- An adjustable stop that ends the downward stroke of an air-driven head. An operator sets it by hand and reads it to 0.01 mm.
- Datum: the top face of a fixed steel block, 25 mm high, with an M12 × 1 thread right through.
- A hardened hexagonal striker, 13 mm across flats, comes down on the same axis. At the lowest setting it must stop 16 mm above the datum; the range is 10 mm upward.
- The stop mustn't screw out of the block at either end of its range.
- The block has an index line on top. A soft-tipped screw locks the thread.
- Room: 32 mm to each side of the axis.
- Load: 1,560 N at each stroke, arriving at up to 150 mm/s.
- 20 a year.

One turn of the given thread is 1 mm, so a dial with 100 ticks reads 0.01 mm directly. At 44 mm diameter the ticks lie 1.4 mm apart at the rim, easy to tell, and the dial stays well inside the room. Every tenth tick is longer.

It's turned in one piece from 42CrMo4. The striker lands on a 16 mm boss that stands 2 mm above the dial, so it never touches the engraving. Any wear there would shift the setting, so the boss is induction-hardened to 52 HRC and ground. The rest stays tough. Under the steady push the thread's core sees 1,560 / 85 = 18 MPa. The blow at 150 mm/s multiplies that, but even ten times as much, 180 MPa, is far below the steel's yield of about 650 MPa.

The dial's underside meets the block at the lowest setting. Below, the shank is 35 mm long: 25 for the block and 10 for the range. An M5 thread in its tip takes a screw and washer, which meet the block at the top setting. Turning the dial hard against that end tends to undo the screw, so it's put in with threadlocker.

CAD program (CadQuery, mm):

```python
"""Depth screw."""

import cadquery as cq

PITCH = {3: 0.5, 4: 0.7, 5: 0.8, 6: 1, 8: 1.25, 10: 1.5, 12: 1.75, 16: 2}  # ISO 261, coarse
STROKE = 25
EYE_Z = (1160, 1265)
ANVIL = 5
DIAL_D = 44
DIAL_T = 14
DIAL_BOSS = (16, 2)
DIAL_TICKS = 100
STOP_THREAD = 12
STOP_RANGE = 10
STOP_CORE, RELIEF, STOP_TAP = 10.4, 2, (5, 9)  # the depth screw's thread relief, and the thread in its tip
TICK, TICK_LONG, TICK_DEEP = 2.5, 4.5, 0.2
STOP_TOP = EYE_Z[1] - ANVIL - STROKE - DIAL_T - DIAL_BOSS[1]
STOP_BLOCK_Z = (STOP_TOP - 25, STOP_TOP)


def turned(profile):
    """A profile of (diameter, z), revolved about z."""
    points = [(d / 2, z) for d, z in profile]
    return cq.Workplane("XZ").polyline(points).close().revolve(360, (0, 0, 0), (0, 1, 0))


def tap(face, d, depth):
    """A tapped hole in the middle of a face, drilled three pitches deeper."""
    pitch = PITCH[d]
    return face.workplane(centerOption="CenterOfBoundBox").cboreHole(round(d - pitch, 1), d, depth, depth + 3 * pitch)


def tick(long):
    """An engraved line along -x, from the origin."""
    outline = [(0, -TICK_DEEP), (TICK_DEEP, 0), (-TICK_DEEP, 0)]
    return cq.Workplane("YZ").polyline(outline).close().extrude(-long).val()


tip, core, top = STOP_BLOCK_Z[0] - STOP_RANGE - STOP_TOP, STOP_CORE, DIAL_T + DIAL_BOSS[1]
screw = turned([(0, tip), (core, tip), (STOP_THREAD, tip + 0.8), (STOP_THREAD, -RELIEF), (core, -RELIEF), (core, 0), (DIAL_D, 0), (DIAL_D, DIAL_T),
    (DIAL_BOSS[0], DIAL_T), (DIAL_BOSS[0], top), (0, top)])
screw = tap(screw.faces("<Z"), *STOP_TAP)
for long, count in ((TICK, DIAL_TICKS), (TICK_LONG, DIAL_TICKS // 10)):
    line = tick(long)
    ticks = (
        cq.Workplane("XY", origin=(0, 0, DIAL_T))
        .polarArray(DIAL_D / 2, 0, 360, count)
        .eachpoint(lambda loc: line.moved(loc), True)
    )
    screw = screw.cut(ticks)

result = screw
```
